Half-housing for a power clamp's linkage, among weld spatter. Datum: z 0 on the joint with the opposite half, y 0 on the rod axis, x 0 at the cylinder's 63.5 mm square cap. This half lies at −z.

- Cap: two 1/4-28 tie rods at y ±23.35, z −23.35, 11 mm deep, 3.2 kN each; a 24.95 mm pilot, 4.5 mm long, on the rod axis.
- Shaft at (−115.5, −31.75): bush 28 mm outside, flange 35 mm, z −4.6 to −16.1, 9.5 kN.
- Rod end, 20 mm diameter, on a 15.84 mm rod: pin travels x −80.65 to −147.65; its nose, 11 mm ahead, stops on the housing.
- Roller on that pin, 21 mm, z −8.7 to −14.7: 4.6 kN toward +y when closed.
- Crank: 41.6 mm radius; heel stops at y −43, from where the crank swings 95.6 degrees toward the rod. Links reach z −8.6.
- Fixture: two M8, at (−79, −22.5) and (−34, 22.5), and two 8 mm dowels, crosswise on a 45 mm square about (−56.5, 0).

2,000 a year.

The roller decides the material. 4.6 kN on a 21 x 6 mm roller, 5 mm wide between its chamfers, gives about 1,790 MPa of contact pressure, so the track must be hardened steel: 42CrMo4, drop forged, milled, hardened at track and stops, and ground at the track, the heel's stop and the bush's seat.

The half opens at the joint, so every room is a pocket milled from one side. The roller's slot is 21.2 mm wide and 15 mm deep, with its track at y +10.5 and the 0.2 mm of play on the unloaded side. About 5 mm of wall stands behind the track at the closed end, and 16 mm of nose ahead of the slot ties that wall in.

Outside walls lean 4 degrees to leave the dies. The shaft's 28 mm bore runs straight through, for one boring cut; a disc can close it. Five screw holes have their seats 10 mm from the joint, and two reamed 6 mm dowel holes, one ahead of the shaft and one behind, keep the halves in line.

The part in CadQuery (millimetres):

```python
"""Lower body."""

import math
import cadquery as cq

M8 = (8, 1.25)
TIE_THREAD = (6.35, 0.907)  # 1/4-28 UNF
LEAD_IN = 0.5
CAP = 63.5
TIE_SQUARE = 46.7
TIES = [(a * TIE_SQUARE / 2, b * TIE_SQUARE / 2) for a in (-1, 1) for b in (-1, 1)]
GLAND_PILOT_D = 25
SHAFT_X, SHAFT_Y = -115.5, -31.75
CRANK = 31.75
OVER_CENTRE = 0.4
EYE_X = SHAFT_X - CRANK
FORK_X = EYE_X - OVER_CENTRE
SHAFT_BUSH, BUSH_FLANGE_D, BUSH_FLANGE_T, BUSH_BEND, BUSH_Z = (25, 28, 11.5), 35, 1.5, 1, 4.6  # ISO 3547, flanged; the flanges locate the crank
ROLLER_D = 21
STOP_Y = -43
END_NOSE = 11
BODY_DRAFT = 4  # the dies need leaning walls
BODY_STOCK = 1.2
NOSE_X, NOSE_Y, NOSE_Z, NOSE_R, TAPER_FROM, TAPER_TO, TAPER_R = -175, 15, 17, 6, -140, -156, 20
CHANNEL_Y, CHANNEL_Z, BOSS_R = 18.5, 20, 18.8
HEAD_FRONT, HEAD_REAR, HEAD_Y, HEAD_Z, HEAD_FRONT_R, HEAD_REAR_R = -164, -89.5, -54, 14.5, 5.5, 7.5
NECK_Y, NECK_R = -29, 3
BOX_Y = 31.4
PAD_FRONT, PAD_REAR, PAD_Y, PAD_Z, PAD_R = -87, -26, 13, 22.5, 4
FLANGE_X, FLANGE_Y, FLANGE_R, FLANGE_COVE_R = -10, 33.5, 4, 4
LUG_X, LUG_Y, LUG_Z, LUG_R = -20, 15.5, 29.5, 4.5
RECESS_X, RECESS_L, RECESS_Z, RECESS_Y, RECESS_R, RECESS_FLOOR_R = -58, 23, 10.5, -24, 4.5, 3
EDGE_R, SMALL_EDGE_R, COVE_R, LUG_COVE_R = 2, 1.5, 1.2, 1
MOUNT_SQUARE, MOUNT_DOWEL_D = 45, 8
MOUNT_TAP, MOUNT_DRILL = 14, 17  # M8
MOUNT_X = (PAD_FRONT + PAD_REAR) / 2
MOUNT_THREADS = [(MOUNT_X + s * MOUNT_SQUARE / 2, s * MOUNT_SQUARE / 2) for s in (-1, 1)]
MOUNT_DOWELS = [(x, -y) for x, y in MOUNT_THREADS]
GUIDE_FRONT, GUIDE_REAR, GUIDE_Z, GUIDE_R = FORK_X - END_NOSE, -14, 15, 4.5
TRACK_Y, TRACK_PLAY = ROLLER_D / 2, 0.2  # the rollers lie on the track when the arm closes; the play is on the other side
ROOM_R, ROOM_Z, ROOM_CORNER, SWEEP_ANGLE = 18, BUSH_Z + BUSH_FLANGE_T, 6.5, 20
LINK_ROOM_Z, LINK_ROOM_REAR, LEDGE, FLOOR_R = 9, -87, 0.6, 0.5
SHAFT_SEAT_D = SHAFT_BUSH[1]  # 28 H7
SEAL_Z = BUSH_Z + SHAFT_BUSH[2]
SEAL_W = 2.4
UNLOCK_D = 6  # a 5 mm punch through the nose knocks the rod end back over centre; grease goes in here too
UNLOCK_SEAT_D, UNLOCK_SEAT_X = 8, NOSE_X + 5  # a ball seat takes the plug's barb
ROD_WAY_D, PILOT_DEEP, TIE_TAP, TIE_DRILL = 19, 5, 12.5, 14.5
SCREW_SEAT_Z = 10
SCREW_HOLE = 4.5
SCREW_BORE = 7.5
NOTCH_X = (PAD_REAR + LUG_X) / 2
HEAD_SCREWS_X, HEAD_SCREW_Y, NOSE_HOLES_X, NOSE_SCREW_Y, NOSE_DOWEL_Y = (-157, -96.5), -46.5, -166.5, 7, -9.5
HEAD_SCREWS = [(x, HEAD_SCREW_Y) for x in HEAD_SCREWS_X]  # plain holes here; the threads are in the opposite half
BLIND_SCREWS = [(NOSE_HOLES_X, NOSE_SCREW_Y), *((NOTCH_X, s * TIE_SQUARE / 2) for s in (-1, 1))]
BODY_SCREWS = HEAD_SCREWS + BLIND_SCREWS
DOWEL_D = 6
DOWEL_REAM = 8.3
DOWEL_DRILL_D = 5.8
DOWEL_DRILL = 10
DOWELS = [(NOSE_HOLES_X, NOSE_DOWEL_Y), (MOUNT_X, MOUNT_SQUARE / 2)]  # ahead of and behind the shaft: they carry the arm's overhung load across the split
ON_FLOOR = (True, True, False)


def rounded(wire, corners):
    """The face inside a wire, with its corners (x, y, radius) rounded."""
    face = cq.Face.makeFromWires(wire)
    for x, y, radius in corners:
        corner = min(face.Vertices(), key=lambda v: (v.Center() - cq.Vector(x, y, 0)).Length)
        face = face.fillet2D(radius, [corner])
    return face


def outline(corners):
    """A face through corners (x, y) or (x, y, radius)."""
    wire = cq.Wire.makePolygon([cq.Vector(c[0], c[1], 0) for c in corners], close=True)
    return rounded(wire, [c for c in corners if len(c) == 3])


def turned(section):
    """The solid of a half section [(radius, z), ...] about z."""
    return cq.Workplane("XZ").polyline(section).close().revolve(360, (0, 0, 0), (0, 1, 0))


def drilled(d, deep, thread=None, tapped=0, mouth=0, point=140):
    """What a drill, a tap or reamer, and a countersink take away, from z = 0 downward."""
    top = (thread[0] if thread else d) / 2
    section = [(0, 0)] + ([(mouth / 2, 0), (top, top - mouth / 2)] if mouth else [(top, 0)])
    if thread:
        section += [(top, -tapped)] + ([(d / 2, -tapped)] if tapped < deep else [])
    if tapped < deep:
        section += [(d / 2, -deep)]
    return turned(section + [(0, -deep - d / 2 / math.tan(math.radians(point / 2)))])


def tapped_hole(thread, tapped, deep, lead_in=LEAD_IN):
    return drilled(round((thread[0] - thread[1]) * 20) / 20, deep, thread, tapped, thread[0] + 2 * lead_in if lead_in else 0)


def through_hole(d, length, lead_in=LEAD_IN):
    """A hole from z = 0 up to length, with a lead-in at both mouths."""
    r = d / 2
    return turned([(0, 0), (r + lead_in, 0), (r, lead_in), (r, length - lead_in), (r + lead_in, length), (0, length)])


def channel_plan():
    half_chord = math.sqrt(BOSS_R**2 - (SHAFT_Y + CHANNEL_Y) ** 2)
    x0, x1 = SHAFT_X - half_chord, SHAFT_X + half_chord
    wire = (
        cq.Workplane("XY")
        .moveTo(NOSE_X, -CHANNEL_Y)
        .lineTo(x0, -CHANNEL_Y)
        .threePointArc((SHAFT_X, SHAFT_Y - BOSS_R), (x1, -CHANNEL_Y))
        .lineTo(NOTCH_X, -CHANNEL_Y)
        .lineTo(NOTCH_X, CHANNEL_Y)
        .lineTo(TAPER_FROM, CHANNEL_Y)
        .lineTo(TAPER_TO, NOSE_Y)
        .lineTo(NOSE_X, NOSE_Y)
        .close()
        .val()
    )
    return rounded(wire, [
        (NOSE_X, -CHANNEL_Y, NOSE_R),
        (TAPER_FROM, CHANNEL_Y, TAPER_R),
        (TAPER_TO, NOSE_Y, TAPER_R),
        (NOSE_X, NOSE_Y, NOSE_R),
        (x0, -CHANNEL_Y, NOSE_R),
        (x1, -CHANNEL_Y, NOSE_R),
    ])


def block_plan(x0, x1, y0, y1, *radius):
    return outline([(x0, y0, *radius), (x1, y0, *radius), (x1, y1, *radius), (x0, y1, *radius)])


def drafted(plan, top):
    """Rises from the forging's parting to top."""
    return cq.Workplane(obj=plan).extrude(top + BODY_STOCK, taper=BODY_DRAFT).translate((0, 0, -BODY_STOCK))


def guide_plan():
    return block_plan(GUIDE_FRONT, GUIDE_REAR, -TRACK_Y - TRACK_PLAY, TRACK_Y, GUIDE_R)


def crank_room_plan():
    """Room for the crank's swing of 95.6 degrees, with some to spare; the wall at STOP_Y stops the crank's heel when the arm is closed."""
    r, lean = ROOM_R, math.radians(SWEEP_ANGLE)
    x, y = SHAFT_X + r * math.cos(lean), SHAFT_Y - r * math.sin(lean)
    heel_x = SHAFT_X - math.sqrt(r**2 - (STOP_Y - SHAFT_Y) ** 2)
    wire = (
        cq.Workplane("XY")
        .moveTo(GUIDE_FRONT, 0)
        .lineTo(GUIDE_FRONT, STOP_Y)
        .lineTo(heel_x, STOP_Y)
        .threePointArc((SHAFT_X, SHAFT_Y - r), (x, y))
        .lineTo(x - y * math.tan(lean), 0)
        .close()
        .val()
    )
    return rounded(wire, [(GUIDE_FRONT, STOP_Y, ROOM_CORNER), (heel_x, STOP_Y, EDGE_R)])


def link_room_plan():
    """The link's sweep; it leaves a boss under the flange of the shaft's bush."""
    front, side, track, boss, r = GUIDE_FRONT + LEDGE, STOP_Y + LEDGE, TRACK_Y - LEDGE, BUSH_FLANGE_D / 2, ROOM_CORNER
    boss_x, boss_y = SHAFT_X - boss, SHAFT_Y + boss
    return outline([(front, track, r), (front, side, r), (boss_x, side, r), (boss_x, boss_y, boss), (LINK_ROOM_REAR, boss_y, r), (LINK_ROOM_REAR, track, r)])


def recess_plan():
    return block_plan(RECESS_X - RECESS_L / 2, RECESS_X + RECESS_L / 2, -BOX_Y - 2 * RECESS_R, RECESS_Y, RECESS_R)


def room(plan, deep, floor_r=FLOOR_R):
    """A pocket in the split face, with a radius round its floor."""
    return cq.Workplane(obj=plan).extrude(2 * deep).translate((0, 0, -deep)).faces(">Z").edges().fillet(floor_r)


def nearest_edges(body, *points):
    edges = body.edges().vals()
    return body.newObject([min(edges, key=lambda e: e.distance(cq.Vertex.makeVertex(*point))) for point in points])


def body_forging():
    """The outside of the half, with stock on split, pads and flange; drawn at +z and mirrored to -z at the end."""
    lean = math.tan(math.radians(BODY_DRAFT))

    # Guide channel and shaft boss, sloping down to the nose
    above = outline([(NOSE_X - 5, NOSE_Z), (TAPER_TO, NOSE_Z, TAPER_R), (TAPER_FROM, CHANNEL_Z, TAPER_R), (TAPER_FROM + 3, CHANNEL_Z), (TAPER_FROM + 3, PAD_Z), (NOSE_X - 5, PAD_Z)])
    slope = cq.Workplane(obj=above).extrude(2 * BOX_Y).translate((0, 0, -BOX_Y)).rotate((0, 0, 0), (1, 0, 0), 90)
    forging = drafted(channel_plan(), CHANNEL_Z).cut(slope)
    forging = nearest_edges(forging, (NOSE_X, 0, NOSE_Z)).fillet(SMALL_EDGE_R)

    # Head, coved into the channel
    head = drafted(outline([(HEAD_FRONT, 0), (HEAD_FRONT, HEAD_Y, HEAD_FRONT_R), (HEAD_REAR, HEAD_Y, HEAD_REAR_R), (HEAD_REAR, NECK_Y, NECK_R), (MOUNT_X - 5, NECK_Y), (MOUNT_X - 5, 0)]), HEAD_Z)
    head = nearest_edges(head, (SHAFT_X, HEAD_Y, HEAD_Z)).fillet(EDGE_R)
    forging = forging.union(head)
    forging = nearest_edges(forging, (SHAFT_X, SHAFT_Y - BOSS_R + HEAD_Z * lean, HEAD_Z)).fillet(COVE_R)

    # Mounting pads, coved into the channel
    pad = drafted(block_plan(PAD_FRONT, PAD_REAR, PAD_Y, BOX_Y, PAD_R), PAD_Z + BODY_STOCK)
    forging = forging.union(pad).union(pad.mirror("XZ"))
    forging = nearest_edges(forging, *[(PAD_FRONT + 2 * PAD_R, s * (PAD_Y + CHANNEL_Z * lean), CHANNEL_Z) for s in (-1, 1)]).fillet(LUG_COVE_R)

    # Box between pads and flange, with the lugs of the tie rods
    rear = drafted(block_plan(MOUNT_X - 5, FLANGE_X / 2, -BOX_Y, BOX_Y), CHANNEL_Z)
    rear = nearest_edges(rear, (NOTCH_X, -BOX_Y, CHANNEL_Z), (NOTCH_X, BOX_Y, CHANNEL_Z)).fillet(EDGE_R)

    lug = drafted(block_plan(LUG_X, FLANGE_X / 2, LUG_Y, BOX_Y), LUG_Z).faces(">Z").edges("|X").fillet(LUG_R)
    lug = nearest_edges(lug, (LUG_X, TIE_SQUARE / 2, LUG_Z)).fillet(EDGE_R)
    rear = rear.union(lug).union(lug.mirror("XZ"))

    flange = drafted(block_plan(FLANGE_X, BODY_STOCK + CAP / 2 * lean, -FLANGE_Y, FLANGE_Y), CAP / 2)
    flange = flange.faces(">Z").edges("|X").fillet(FLANGE_R)
    flange = nearest_edges(flange, (FLANGE_X, 0, CAP / 2)).fillet(SMALL_EDGE_R)
    rear = rear.union(flange)

    rear = nearest_edges(rear, (FLANGE_X, 0, CHANNEL_Z + 0.1)).fillet(FLANGE_COVE_R)
    rear = nearest_edges(rear, *[(x, s * TIE_SQUARE / 2, z) for s in (-1, 1) for x, z in ((FLANGE_X + LUG_Z * lean, LUG_Z), (LUG_X, CHANNEL_Z))]).fillet(LUG_COVE_R)
    return forging.union(rear)


def body_half():
    """What both halves share: rooms, roller track, bearing seat, unlock hole, mounting holes and the cylinder's face."""
    half = body_forging().intersect(cq.Workplane("XY").box(200, 200, 100, centered=ON_FLOOR).translate((-100, 0, 0)))
    half = half.cut(cq.Workplane("XY").box(PAD_REAR - PAD_FRONT, CAP, PAD_Z, centered=ON_FLOOR).translate((MOUNT_X, 0, PAD_Z)))
    half = half.cut(room(recess_plan(), RECESS_Z, RECESS_FLOOR_R))
    for plan, deep in ((guide_plan(), GUIDE_Z), (crank_room_plan(), ROOM_Z), (link_room_plan(), LINK_ROOM_Z)):
        half = half.cut(room(plan, deep))

    seat = SHAFT_SEAT_D / 2
    bearing = turned([(0, ROOM_Z), (seat + BUSH_BEND, ROOM_Z), (seat, ROOM_Z + BUSH_BEND), (seat, SEAL_Z + SEAL_W), (0, SEAL_Z + SEAL_W)])
    half = half.cut(bearing.translate((SHAFT_X, SHAFT_Y, 0)))

    half = half.cut(cq.Workplane("YZ", origin=(NOSE_X, 0, 0)).circle(UNLOCK_D / 2).extrude(FORK_X - NOSE_X))
    half = half.cut(cq.Workplane("YZ", origin=(UNLOCK_SEAT_X, 0, 0)).sphere(UNLOCK_SEAT_D / 2))

    for x, y in MOUNT_DOWELS:
        half = half.cut(through_hole(MOUNT_DOWEL_D, PAD_Z).translate((x, y, 0)))
    dowel_hole = drilled(DOWEL_DRILL_D, DOWEL_DRILL, (DOWEL_D,), DOWEL_REAM, DOWEL_D + 2 * LEAD_IN).rotate((0, 0, 0), (1, 0, 0), 180)
    for x, y in DOWELS:
        half = half.cut(dowel_hole.translate((x, y, 0)))
    for x, y in MOUNT_THREADS:
        half = half.cut(tapped_hole(M8, MOUNT_TAP, MOUNT_DRILL).translate((x, y, PAD_Z)))

    pilot = GLAND_PILOT_D / 2
    rod_way = turned([(0, 0), (pilot + LEAD_IN, 0), (pilot, -LEAD_IN), (pilot, -PILOT_DEEP), (ROD_WAY_D / 2, -PILOT_DEEP), (ROD_WAY_D / 2, GUIDE_REAR - GUIDE_R), (0, GUIDE_REAR - GUIDE_R)])
    half = half.cut(rod_way.rotate((0, 0, 0), (0, 1, 0), 90))
    tie_hole = tapped_hole(TIE_THREAD, TIE_TAP, TIE_DRILL).rotate((0, 0, 0), (0, 1, 0), 90)
    for y, z in TIES:
        if z > 0:
            half = half.cut(tie_hole.translate((0, y, z)))
    return half


seat = SHAFT_SEAT_D / 2
shaft_way = turned([(0, SEAL_Z), (seat, SEAL_Z), (seat, CHANNEL_Z - LEAD_IN), (seat + LEAD_IN, CHANNEL_Z), (0, CHANNEL_Z)])
lower = (
    body_half()
    .cut(shaft_way.translate((SHAFT_X, SHAFT_Y, 0)))
    .cut(cq.Workplane("XY").pushPoints(BODY_SCREWS).circle(SCREW_HOLE / 2).extrude(SCREW_SEAT_Z))
    .cut(cq.Workplane("XY", origin=(0, 0, SCREW_SEAT_Z)).pushPoints(BODY_SCREWS).circle(SCREW_BORE / 2).extrude(CHANNEL_Z))
    .mirror("XY")
)

result = lower
```
